Rear half of the cover for a robot's right upper arm; 100 a year, silver to match the rest of the arm.

Origin on the shoulder roll axis, in the arm's middle; x toward the body, y backward, z up. The front half meets it at y = 0. One screw comes from the front at x = -36, z = -37, and two from the back at x = ±28, z = -123.

Inside stands the arm's cup, 70 mm across, down to z = -113, with a flat ledge at z = -61 on its outer side. Its rim and lid, from z = -58 up to z = -46, are 80 mm across. The shoulder's drum, 84 mm across and 54 long on the roll axis, turns within the cover. Wires run behind it out to y = 41. Toward the body, a 92 mm collar with a 13 mm chamfer, its face 46 mm from the roll axis, comes close when the arm rolls 22° inward. Below, a round sleeve of 68 mm turns with its edge at z = -135.

In a fall the arm lands on this cover with about 250 N.

The cover has to find its place on the cup without any screw into the cup, because the cup's wall is thin and full. So the inside does the locating. A rib filed to a 70.1 mm bore centres it on the cup, a second rib hooks under the cup's end at z = -113, and a tab rests on the outer ledge. The two halves close round the cup, and a fall's load low on the cover goes through the first rib into metal. The cover stands out furthest behind the drum, from z = -28 to z = 0, well above the ribs; there its cut edge gives 0.6 mm and then rests on the end of the plastic drum, which is an open ring. The wall between has nothing behind it but the wires, 3 mm away, and bends further. Whether it stays off them is still open: press a first cover there, on its arm, with 250 N and putty over the wires. If the wall reaches them, it must be made thicker there, on the outside; the model doesn't have this yet and still has the 2 mm wall there.

Undercut ribs in a curved shell suit powder printing, so it is PA12 with a 2 mm wall, painted silver. But printing holds only about ±0.3 mm. Ribs and tab drawn with 0.1 mm of play could come out with 0.4 mm: the cover would then tip by 0.56 mm at the roll axis and shift by 0.2 mm, and rub on the drum, at whose ends it has 0.6 mm. So the first rib and the tab are drawn 0.3 mm into the cup, and every cover has between 0.05 and 0.7 mm there to file away. Ribs and tab are masked before painting. The first rib is filed to 70.1 mm across and 35.05 mm deep from the joint with the front half, and the tab's underside to 52.1 mm above the second rib. The 0.1 mm of play that this leaves moves the cover by 0.2 mm at the roll axis and by 0.28 mm at the drum's top, 42 mm higher; with 0.3 mm of printing error at the cut edge that makes 0.58 of the 0.6 mm. So each arm is rolled by hand once its cover is on, and the cut edge is filed where it touches the drum. The front half needs the same 0.3 mm on its first rib and its tab, which is asked of its designer. This rear half reaches back to y = 46, which leaves 3 mm outside the wires.

Round the drum it is cut away with 0.6 mm at the ends and 1 mm at the circumference. The body side is hollowed to the collar's shape at 22° of roll. The bottom is open and ends 1 mm above the sleeve.

The front screw bites into a 2.3 mm pilot hole here; the two rear ones sit in deep wells.

The part in FreeCAD (millimetres):

```python
"""Right arm back, drawn as the left one with x away from the body, and mirrored at the end."""

import math

import FreeCAD as App
import Part
from FreeCAD import Vector

BACK = Vector(0, 1, 0)
SHOULDER_X = 240
RANGES = {
    "waist": (-90, 90), "hip pitch": (-120, 65), "hip roll": (-60, 15), "hip yaw": (-45, 45), "knee": (0, 135), "ankle pitch": (-40, 40), "ankle roll": (-20, 20),
    "shoulder pitch": (-170, 160), "shoulder roll": (-140, 22), "arm yaw": (-150, 150), "elbow": (-131, 15)}
SHOULDER_MOUNT_X = 190
COLLAR_D = 92
WALL = 2
DRUM_D = 84
DRUM_HALF = 27
ARM_YAW_Z = -109
ARM_CUP_D = 70
ARM_LID_Z = -52
COLLAR_CHAMFER = 13
ARMPIT_Z = -61
CUP_STOCK = 0.3  # on the first rib and the tab, which are filed to the cup
UPPER_ARM_SHELL = (
    (-134, 35, -35, 35, 2), (-112, 38.5, -38.5, 38.5, 2), (-60, 43.5, -45, 45, 2.3), (-28, 45, -46, 46, 3), (0, 45, -46, 46, 3.5), (18, 41, -44, 44, 3.5), (32, 31, -39, 39, 3.5),
    (40, 18, -33, 33, 3.5), (43, 7, -29, 29, 3.5))
UPPER_ARM_SCREWS = ((36, -37), (28, -123), (-28, -123))
CLEAR = {2: 2.4, 3: 3.4, 4: 4.5, 5: 5.5, 6: 6.6, 8: 9}
SINK = {2: 5, 3: 6.5, 4: 8, 5: 9.5, 6: 11, 8: 15}
TAPPING_PILOT = 2.3
SMALL_D = 64
SMALL_PLATE = 4


def polar(r, angle):
    return r * math.cos(math.radians(angle)), r * math.sin(math.radians(angle))


def sleeve(bore, d, length, z=0):
    """A ring around the Z axis, standing on height z."""
    outer = Part.makeCylinder(d / 2, length, Vector(0, 0, z))
    return outer.cut(Part.makeCylinder(bore / 2, length, Vector(0, 0, z)))


def rod(d, x, z, y0, y1):
    """A cylinder along Y, from y0 to y1."""
    return Part.makeCylinder(d / 2, y1 - y0, Vector(x, y0, z), BACK)


def oval(z, half, y0, y1, fullness):
    """A superellipse at height z, as one closed spline."""
    points = []
    for k in range(24):
        c, s = polar(1, 15 * k + 97.5)
        r = (abs(c) ** fullness + abs(s) ** fullness) ** (-1 / fullness)
        points.append(Vector(half * r * c, (y0 + y1) / 2 + (y1 - y0) / 2 * r * s, z))
    curve = Part.BSplineCurve()
    curve.interpolate(Points=points, PeriodicFlag=True, Parameters=[float(k) for k in range(25)])
    return Part.Wire([curve.toShape()])


def even(rows, count=14):
    """Rows at even steps, on curves through the given ones that never overshoot them."""
    steps = [math.hypot(b[0] - a[0], max(abs(v - u) for u, v in zip(a[1:4], b[1:4]))) for a, b in zip(rows, rows[1:])]
    rates = [[(v - u) / h for u, v in zip(a, b)] for a, b, h in zip(rows, rows[1:], steps)]
    slopes = [rates[0], *([2 * p * q / (p + q) if p * q > 0 else 0 for p, q in zip(a, b)] for a, b in zip(rates, rates[1:])), rates[-1]]
    for i in range(count):
        s, k = i * sum(steps) / (count - 1), 0
        while k < len(steps) - 1 and s > steps[k]:
            s, k = s - steps[k], k + 1
        t, h = s / steps[k], steps[k]
        yield [(1 + 2 * t) * (1 - t) ** 2 * a + t * (1 - t) ** 2 * h * p + t * t * (3 - 2 * t) * b + t * t * (t - 1) * h * q for a, b, p, q in zip(rows[k], rows[k + 1], slopes[k], slopes[k + 1])]


def body(rows, inset=0, ends=(0, 0)):
    """The smooth solid through rows, or the one that lies inset within it; ends shifts its lowest and highest row."""
    moved = []
    for k, row in enumerate(rows):
        before, after = rows[max(k - 1, 0)], rows[min(k + 1, len(rows) - 1)]
        x, y0, y1 = (inset * min(math.hypot(1, (after[i] - before[i]) / (after[0] - before[0])), 3) for i in (1, 2, 3))
        moved.append((row[0] + ends[0] * (k == 0) + ends[1] * (k == len(rows) - 1), row[1] - x, row[2] + y0, row[3] - y1, row[4]))
    return Part.makeLoft([oval(*row) for row in even(moved)], True, False, False, 8)


def upper_arm_skin():
    cup_end = ARM_YAW_Z - SMALL_PLATE

    room = body(UPPER_ARM_SHELL, WALL, (-1, -WALL))
    for x, z in UPPER_ARM_SCREWS:
        room = room.cut(rod(9, x, z, -60, 60))
    room = room.cut(sleeve(ARM_CUP_D - 2 * CUP_STOCK, 100, 2, ARM_LID_Z - 16))  # ribs that seat on the cup, left unpainted; this one is filed to 70.1 across
    room = room.cut(sleeve(ARM_CUP_D - 4, 100, 2, cup_end - 2))
    ledge_x = SMALL_D / 2 + 0.6
    room = room.cut(Part.makeBox(50 - ledge_x, 32, 2.6 + CUP_STOCK, Vector(ledge_x, -16, ARMPIT_Z - CUP_STOCK)))  # a ledge that rests in the cup's outer scallop, its underside filed to 52.1 above the lower rib

    # room for the shoulder drum
    half = DRUM_HALF + 0.6
    corners = [(-60, -48), (0, -40), (0, -26), (60, -26), (60, 60), (-60, 60), (-60, -48)]
    opening = Part.Face(Part.makePolygon([Vector(x, -half, z) for x, z in corners])).extrude(BACK * (2 * half))
    drum = rod(DRUM_D + 2, 0, 0, -half, half).fuse(opening).removeSplitter()

    # the collar, as it lies with the arm rolled fully inward
    c, s = polar(1, RANGES["shoulder roll"][1])
    way = Vector(c, 0, s)
    end = SHOULDER_MOUNT_X + SMALL_PLATE + 0.6 - SHOULDER_X
    r = COLLAR_D / 2 + 1
    collar = Part.makeCylinder(r, 40 - COLLAR_CHAMFER, way * (end - 40), way)
    collar = collar.fuse(Part.makeCone(r, r - COLLAR_CHAMFER, COLLAR_CHAMFER, way * (end - COLLAR_CHAMFER), way))

    return body(UPPER_ARM_SHELL).cut(room).cut(drum).cut(collar)


def make_left_arm_back():
    shell = upper_arm_skin().common(Part.makeBox(200, 100, 300, Vector(-100, 0, -200)))
    x, z = UPPER_ARM_SCREWS[0]
    shell = shell.cut(rod(TAPPING_PILOT, x, z, 0, 8))
    for x, z in UPPER_ARM_SCREWS[1:]:
        shell = shell.cut(rod(SINK[3], x, z, 3, 53))
        shell = shell.cut(rod(CLEAR[3], x, z, 0, 53))
    return shell


piece = make_left_arm_back()

result = piece.mirror(Vector(0, 0, 0), Vector(1, 0, 0))
Part.show(result)
```
